Datum: knee axis at (0, 0), x forward, y up the thigh, z out from the joint plane, where a matching half is fastened.

- Job: one half of the thigh side of a ski exoskeleton's knee hinge.
- Knee pin 8 mm; a 16 mm thrust washer bears at z = 10.7. A drum of 27 mm radius turns inside.
- Spring tube 30 mm, axis x = 25, from y = 38.5 up, with a 5 mm keying hole at y = 72.
- Adjuster flange 27.8 × 9.8 mm on y = 28.5, pushed down by 1.14 kN; its 11 mm neck reaches down to y = 24.5. A hex key turns it 120 degrees at y = 34; its indicator travels from y = 42.5 to 54.5.
- Trip rod 3 mm at x = 43.5, with a 5.5 mm spring round it from y = 24.5 down to y = -10.
- Stop pin 4 × 22 at (12, 12); buffers 6 × 20 at (35.5, -7) and 10 × 20 at (-10.7, 34).
- Flexion stop: the shin lands 41 to 53 mm from the axis, 22 degrees behind the y axis, with 75 N·m on both halves together, double in a fall.
- Snow, -20 °C; 14,000 yearly.

This shape combines a bearing cheek, a tube clamp and a stop, so I mould it in one piece in PA6-GF30, parted on the joint plane, with 1 degree of draft on most faces.

The stop sets the layout. At 47 mm from the axis, 75 N·m is 1.6 kN, or 0.8 kN for this half, and a fall doubles that to 1.6 kN for this half. A 3.5 mm wall takes the blow, and a brace rising at 42 degrees leads it into the sleeve round the spring tube. The sleeve is 2.5 mm thick and grips the tube up to y = 112, with a 5 mm peg in its keying hole.

Under the adjuster is a 4 mm floor. A 6 mm high window lets the key swing, and five marks beside a slot show the setting. The cheek is 2.8 mm thick, with a boss out to z = 14 round the pin.

Six screw ears and one inner post hold the halves together. The ears stand on webs as wide as themselves, so none hangs on a thin neck.

The model, in CadQuery:

```python
"""Hinge lid."""

import math
import cadquery as cq

RIGHT, LEFT = 1, -1
SIDES = (RIGHT, LEFT)
DRAFT = 1
FOLDED = 135
AXIS_X = 25  # spring axis ahead of the knee axis, and the rope's radius on the quadrant
KNEE_PIN_D, KNEE_PIN_L = 8, 28
HINGE_R, HINGE_HALF, HINGE_ROOM = 26, 13.5, 10.7  # cheek: radius, outer face, inner face
HINGE_FRONT, HINGE_BOTTOM = 51, -6
FLOOR_Y, BARREL_Y, ROOF_Y, TUBE_Y, HINGE_TOP = 24.5, 28.5, 30.5, 38.5, 112
HEEL_ANGLE, HEEL_TO = 23, 53  # the flexion stop, where the shin's heel meets the thigh's buttress: a face through the knee axis, so far behind the lower tube, and its reach
BUTTRESS_RISE, BUTTRESS_WALL, BUTTRESS_WEB = 42, 3.5, 4  # its brace rises to the sleeve at this angle
BUMPER_D = 10
BUMPER_REACH = 35.5
BUMPER_SUNK = 2.8
WALL, LEAD_IN, PIN_PLAY = 2.5, 0.4, 0.7  # of the shells; at the mouths of their holes; at the ends of a dowel, which may be 0.5 long
SLEEVE_R = 17.5  # of the hinge shells round the spring tube
WINDOW_H, WINDOW_SILL = 6, 23  # in both shells: its sills rise at this angle, and the key swings 120 degrees between them
PEG_D = 5
HINGE_PEG_Y = 72
STOP_PIN_D, STOP_PIN_L, STOP_R, STOP_ANGLE = 4, 22, 17, 45
BUFFER_D, BUFFER_L, BUFFER_AT = 6, 20, (35.5, -7)  # extension buffer
SCREW_SEAT, SCREW_HOLE, SCREW_BORE = 5, 3.1, 6.2  # 2.9 x 13 screws for plastics
SCREW_EAR_R, SCREW_WEB = 4, 11  # an ear is (x, y, the way in which its web runs to the shell)
HINGE_EARS, HINGE_POST = [(4.5, 36.5, 0), (4.5, 95, 0), (4.5, 106, 0), (49, 34.5, 180), (49, 45.5, 180), (49, 106, 180)], (35.3, 8)
SHIN_R = 12.3
LATCH_W = 8
DRUM_R = 27
TRIP_SPRING = (0.7, 5.5, 24, 51, 34.5)
LEAD, TURNS, MARKS = 1.5, 8, 5  # 24 steps of 120 degrees, read on five marks
SEAT_Y = 39.5
INDICATOR_Z = 3
INDICATOR_D = 3
SPRING_TUBE_D = 30
SPRING_TUBE_BORE = 27
BARREL_D = 27.8
KEY_HOLE_Z = 5.5
BARREL_OUTSIDE = [(10.4, -4), (11, -3.7), (11, 0), (BARREL_D - 1, 0), (BARREL_D, 0.5), (BARREL_D, 9.8), (11.8, 9.8), (11.8, 12.65), (14, 13.75), (14, 32.5), (12, 33.5)]  # M14 x 1.5
TRIP_X = AXIS_X + 18.5
TRIP_D = 3


def sin(angle):
    return math.sin(math.radians(angle))


def cos(angle):
    return math.cos(math.radians(angle))


def tan(angle):
    return math.tan(math.radians(angle))


def turn(point, angle):
    x, y = point
    return (x * cos(angle) - y * sin(angle), x * sin(angle) + y * cos(angle))


def polar(radius, angle):
    return turn((radius, 0), angle)


def along(point, heading, x=None, z=None):
    """Where a run that leaves the point on that heading reaches x, or z."""
    return (x, point[1] + (x - point[0]) * tan(heading)) if z is None else (point[0] + (z - point[1]) / tan(heading), z)


def rounded(corners):
    """A face with corners (x, y) or (x, y, radius)."""
    if sum(a[0] * b[1] - a[1] * b[0] for a, b in zip(corners, corners[1:] + corners[:1])) < 0:
        corners = corners[::-1]
    points = [cq.Vector(c[0], c[1], 0) for c in corners]
    turns = []
    for k, (here, corner) in enumerate(zip(points, corners)):
        radius = (*corner, 0)[2]
        if radius:
            back, on = (points[k - 1] - here).normalized(), (points[(k + 1) % len(points)] - here).normalized()
            half = back.getAngle(on) / 2
            cut = radius / math.tan(half)
            turns.append((here + back * cut, here + (back + on).normalized() * (radius / math.sin(half) - radius), here + on * cut))
        else:
            turns.append((here, here, here))
    edges = []
    for before, corner in zip(turns[-1:] + turns, turns):
        if (corner[0] - before[2]).Length > 1e-6:
            edges.append(cq.Edge.makeLine(before[2], corner[0]))
        if (corner[2] - corner[0]).Length > 1e-6:
            edges.append(cq.Edge.makeThreePointArc(*corner))
    return cq.Face.makeFromWires(cq.Wire.assembleEdges(edges))


def disc(radius, at=(0, 0)):
    return cq.Face.makeFromWires(cq.Wire.makeCircle(radius, cq.Vector(*at, 0), cq.Vector(0, 0, 1)))


def joined(*faces):
    return faces[0].fuse(*faces[1:]).clean().Faces()[0]


def drawn(face, start, end, draft=DRAFT):
    """A moulded shape: the face at height start, narrowing toward height end."""
    shape = cq.Workplane(obj=cq.Solid.extrudeLinear(face, cq.Vector(0, 0, abs(end - start)), draft))
    return (shape if end > start else shape.mirror("XY")).translate((0, 0, start))


def post(radius, at, start, end, draft=DRAFT):
    """A round boss or core pin that narrows from height start to height end."""
    length, foot, way = abs(end - start), cq.Vector(*at, start), cq.Vector(0, 0, 1 if end > start else -1)
    if draft:
        return cq.Workplane(obj=cq.Solid.makeCone(radius, radius - length * tan(draft), length, foot, way))
    return cq.Workplane(obj=cq.Solid.makeCylinder(radius, length, foot, way))


def half_round(radius, x, y0, y1, draft=DRAFT):
    """Half a cylinder that lies along y on the parting plane; its ends have draft."""
    lean, high = (radius + 1) * tan(draft), radius + 1
    side = (
        cq.Workplane("YZ", origin=(x - high, 0, 0))
        .polyline([(y0, 0), (y1, 0), (y1 - lean, high), (y0 + lean, high)])
        .close()
        .extrude(2 * high)
    )
    return (
        cq.Workplane("XZ", origin=(x, y0 - 1, 0))
        .moveTo(radius, 0)
        .threePointArc((0, radius), (-radius, 0))
        .close()
        .extrude(-(y1 - y0 + 2))
        .intersect(side)
    )


STOP_AT = polar(STOP_R, STOP_ANGLE)
INDICATOR_Y = SEAT_Y + INDICATOR_Z
ROOM_R = DRUM_R + 0.7  # what the shells leave free round the quadrant's drum


def lead_in(d, at, face, way):
    """The chamfer at the mouth of a hole that runs that way from a face."""
    return post(d / 2 + LEAD_IN, at, face, face + way * 2 * LEAD_IN, 45)


def cut_pin_hole(body, d, at, face, end):
    return body.cut(post(d / 2, at, face - 1, end, 0)).cut(lead_in(d, at, face, 1))


def on_heel(reach, depth=0):
    """A point of the shin's heel: so far from the knee axis along the stop's face, and so deep behind it."""
    return turn((depth, -reach), -HEEL_ANGLE)


def on_buttress(reach, depth=0):
    """The same on the thigh, where the heel lands."""
    return turn(on_heel(reach, -depth), -FOLDED)


BUMPER_AT = on_buttress(BUMPER_REACH, BUMPER_SUNK)


def buttress_pocket():
    """In the buttress's outer face, between stop wall, brace and roof."""
    corner = on_buttress(HEEL_TO - 2.2, BUTTRESS_WALL)
    pocket = rounded([(*corner, 1.5), along(corner, BUTTRESS_RISE, x=AXIS_X + 1), (AXIS_X + 1, ROOF_Y + 0.5), along(corner, 90 - HEEL_ANGLE - FOLDED, z=ROOF_Y + 0.5)])
    return pocket.cut(disc(BUMPER_D / 2 + 3, BUMPER_AT)).Faces()[0]


def hinge_skin():
    """The outside of a hinge shell, solid."""
    tip = on_buttress(HEEL_TO)
    buttress = [along(tip, BUTTRESS_RISE, x=AXIS_X), (*along(tip, BUTTRESS_RISE, x=tip[0] - 2), 4), polar(HINGE_R - 0.5, 172)]
    outline = joined(disc(HINGE_R), rounded([(0, HINGE_BOTTOM), (HINGE_FRONT, HINGE_BOTTOM, 3), (HINGE_FRONT, BARREL_Y, 3), (AXIS_X, BARREL_Y), *buttress]))
    rear, (front, high, _) = HINGE_EARS[0][0], HINGE_EARS[-1]
    key = BARREL_Y + KEY_HOLE_Z
    buffer_holder = rounded([(BUFFER_AT[0] - 4.7, -8.7), (BUFFER_AT[0] + 4.7, -8.7), (BUFFER_AT[0] + 4.7, -4), (BUFFER_AT[0] - 4.7, -4)])
    flanges = rounded([(rear - 1, FLOOR_Y), (front + 1, FLOOR_Y), (front + 1, high), (rear - 1, high), (*along(tip, BUTTRESS_RISE, x=rear - 1), 25), along(tip, BUTTRESS_RISE, x=rear - 12)])
    skin = (
        drawn(outline, 0, HINGE_HALF)
        .faces(">Z")
        .edges()
        .fillet(1.2)
        .cut(drawn(buttress_pocket(), HINGE_HALF + 0.5, BUTTRESS_WEB))
        .union(drawn(buffer_holder, 0, 12))  # holds the buffer
        .union(post(7, (0, 0), HINGE_HALF - 1, KNEE_PIN_L / 2))
        .union(half_round(SLEEVE_R, AXIS_X, FLOOR_Y, HINGE_TOP))
        .union(half_round(3.8, TRIP_X, FLOOR_Y, HINGE_TOP))
        .union(drawn(flanges, 0, BUTTRESS_WEB))  # flanges up to the top ears
    )

    # Screw ears beside the half shell, each on a web of its own width: the heads sit on them
    r = SCREW_EAR_R
    ear = (
        cq.Workplane()
        .moveTo(0, r)
        .threePointArc((-r, 0), (0, -r))
        .lineTo(SCREW_WEB, -r)
        .lineTo(SCREW_WEB, r)
        .close()
        .extrude(SCREW_SEAT, taper=DRAFT)
    )
    for x, y, heading in HINGE_EARS:
        skin = skin.union(ear.rotate((0, 0, 0), (0, 0, 1), heading).translate((x, y, 0)))
    skin = skin.cut(lead_in(KNEE_PIN_D, (0, 0), KNEE_PIN_L / 2, -1))

    scale = cq.Workplane(origin=(AXIS_X, INDICATOR_Y + LEAD * TURNS / 2, SLEEVE_R))
    skin = skin.cut(scale.rarray(8, LEAD * TURNS / (MARKS - 1), 2, MARKS).box(3, 1, 2.4))  # preload scale

    window = rounded([(key - WINDOW_H / 2, 0, 2), (key + WINDOW_H / 2, 0, 2), (key + WINDOW_H / 2 + 0.4, SLEEVE_R + 1), (key - WINDOW_H / 2 - 0.4, SLEEVE_R + 1)])
    window = window.moved(cq.Location(cq.Plane.named("YZ", (AXIS_X, 0, 0))))
    for s in SIDES:
        sweep = cq.Vector(s * cos(WINDOW_SILL), 0, sin(WINDOW_SILL)) * (1.5 * SLEEVE_R)
        skin = skin.cut(cq.Workplane(obj=cq.Solid.extrudeLinear(window, sweep)))

    slot_w = INDICATOR_D + 0.2
    slot = (
        cq.Workplane(origin=(AXIS_X, INDICATOR_Y + LEAD * TURNS / 2, SLEEVE_R - 3))
        .slot2D(LEAD * TURNS + slot_w, slot_w, 90)
        .extrude(3)
    )
    return skin.cut(slot)


back = SHIN_R + 0.6  # clears the folded shin
room = joined(disc(ROOM_R), rounded([on_buttress(70), on_buttress(back / sin(HEEL_ANGLE)), turn((-back, -20), -FOLDED), (0, FLOOR_Y), (HINGE_FRONT - WALL, FLOOR_Y), (HINGE_FRONT - WALL, HINGE_BOTTOM + WALL),
                                     (BUFFER_AT[0] + 4.5, HINGE_BOTTOM + WALL), (BUFFER_AT[0] + 3.5, -2.2), (BUFFER_AT[0] - 4.3, -2.2), (BUFFER_AT[0] - 4.3, -40), (-40, -40)]))
shell = (
    hinge_skin()
    .cut(drawn(room, 0, HINGE_ROOM))
    .cut(half_round(BARREL_OUTSIDE[1][0] / 2 + 0.1, AXIS_X, FLOOR_Y - 1, BARREL_Y + 1))
    .cut(half_round(BARREL_D / 2 + 0.2, AXIS_X, BARREL_Y - BARREL_D / 2 * tan(DRAFT / 2), TUBE_Y + 1, DRAFT / 2))
    .cut(half_round(SPRING_TUBE_D / 2, AXIS_X, TUBE_Y, HINGE_TOP + 1, 0))
    .cut(half_round(TRIP_D / 2 + 0.2, TRIP_X, FLOOR_Y - 1, HINGE_TOP + 1))
    .cut(half_round(TRIP_SPRING[1] / 2 + 0.3, TRIP_X, HINGE_BOTTOM - 1, 0))
    .union(post(PEG_D / 2, (AXIS_X, HINGE_PEG_Y), SPRING_TUBE_D / 2 + 0.5, SPRING_TUBE_BORE / 2 + 0.2, 0))
    .union(post(3.9, STOP_AT, HINGE_ROOM + 0.5, LATCH_W / 2 + 0.3))
    .union(post(4.6, HINGE_POST, HINGE_ROOM + 0.5, 0))
    .cut(post(SCREW_BORE / 2, HINGE_POST, HINGE_HALF, SCREW_SEAT))
    .cut(post(SCREW_HOLE / 2, HINGE_POST, 0, 8.6, 0))
)
for x, y, _ in HINGE_EARS:
    shell = shell.cut(post(SCREW_HOLE / 2, (x, y), 0, 9, 0))
shell = cut_pin_hole(shell, STOP_PIN_D, STOP_AT, LATCH_W / 2 + 0.3, (STOP_PIN_L + PIN_PLAY) / 2)
shell = shell.cut(post(BUFFER_D / 2 + 0.05, BUFFER_AT, 0, BUFFER_L / 2, DRAFT / 2))
shell = shell.cut(post(BUMPER_D / 2 + 0.05, BUMPER_AT, 0, BUFFER_L / 2, DRAFT / 2))
shell = cut_pin_hole(shell, KNEE_PIN_D, (0, 0), HINGE_ROOM, KNEE_PIN_L)

result = shell
```
